Hirers pull a drone's battery door straight off to the rear, often in gloves. Give them something to pull on.

The door is a flat, upright sheet 1.5 mm thick. It has two 3.3 mm holes, 24 mm apart on a level line centred on its width, 48 mm above the box's underside. The door slides on side flanges whose middle is about level with those holes, so a pull far above them tips it and makes it jam.

Keep clear of the vent slots, which begin 29 mm above the holes, and of the battery leads, which come out 106 mm to the left of centre. Allow for a pull of 50 N. No sharp corners. Outdoor use, 600 a year.

A folded strip is enough: 1.5 mm 5052-H32, 60 mm wide for three or four fingertips, laser cut, bent twice and powder coated.

From the top, an 18 mm foot lies flat on the door and takes the two rivets. The strip then turns out 22 mm and down again in a 12 mm lip. Fingers go up behind the lip into a gap of about 20.5 mm. They pull just below the rivets, close to the middle of the door's flanges, so the door comes out straight.

Gloves set the size of the gap. A large fingertip in a work glove is about 18 mm thick, which leaves about 2.5 mm to spare. A strip that turned out only 14 mm would leave a gap of 12.5 mm, 5.5 mm too tight. The pull runs straight to the rear, so the longer reach adds nothing to the sum below.

At 50 N on the lip, about 18 mm below the rivets, the foot bends under 0.9 N m. Across the two holes that is about 44 MPa, far below yield. The free corners are rounded to 4 mm, and tumbling takes the edge off the rest. The foot's top stays well below the vents.

The part in CadQuery (millimetres):

```python
"""Door tab. The fingers hook under it, low on the door, so that the door comes out straight.
x points to the rear and z up; the door's outer face lies on x = 112 and the box's underside on z = -203."""

import cadquery as cq

SHEET = 1.52
BEND_R = 1.6
BOX_REAR = 112
TAB_Z, TAB_WIDTH, TAB_REACH, TAB_LIP, TAB_FOOT, TAB_RIVET = -166, 60, 22, 12, 18, (12, 11)  # the door's pull tab; its reach lets gloved fingers in

outer_r = BEND_R + SHEET
foot, lip = BOX_REAR + SHEET, BOX_REAR + TAB_REACH - SHEET
top, bottom = TAB_Z + SHEET / 2, TAB_Z - SHEET / 2

tab = (
    cq.Workplane("XZ")
    .moveTo(BOX_REAR, TAB_Z + TAB_FOOT)
    .lineTo(BOX_REAR, bottom + outer_r)
    .tangentArcPoint((outer_r, -outer_r))
    .lineTo(lip - BEND_R, bottom)
    .tangentArcPoint((BEND_R, -BEND_R))
    .lineTo(lip, TAB_Z - TAB_LIP)
    .lineTo(lip + SHEET, TAB_Z - TAB_LIP)
    .lineTo(lip + SHEET, top - outer_r)
    .tangentArcPoint((-outer_r, outer_r))
    .lineTo(foot + BEND_R, top)
    .tangentArcPoint((-BEND_R, BEND_R))
    .lineTo(foot, TAB_Z + TAB_FOOT)
    .close()
    .extrude(TAB_WIDTH / 2, both=True)
    .edges("|X and (>Z or <Z)")
    .fillet(4)
)

rivet_holes = (
    cq.Workplane("YZ", origin=(BOX_REAR, 0, TAB_Z + TAB_RIVET[1]))
    .pushPoints([(s * TAB_RIVET[0], 0) for s in (-1, 1)])
    .circle(3.3 / 2)
    .extrude(2 * SHEET, both=True)
)

result = tab.cut(rivet_holes)
```
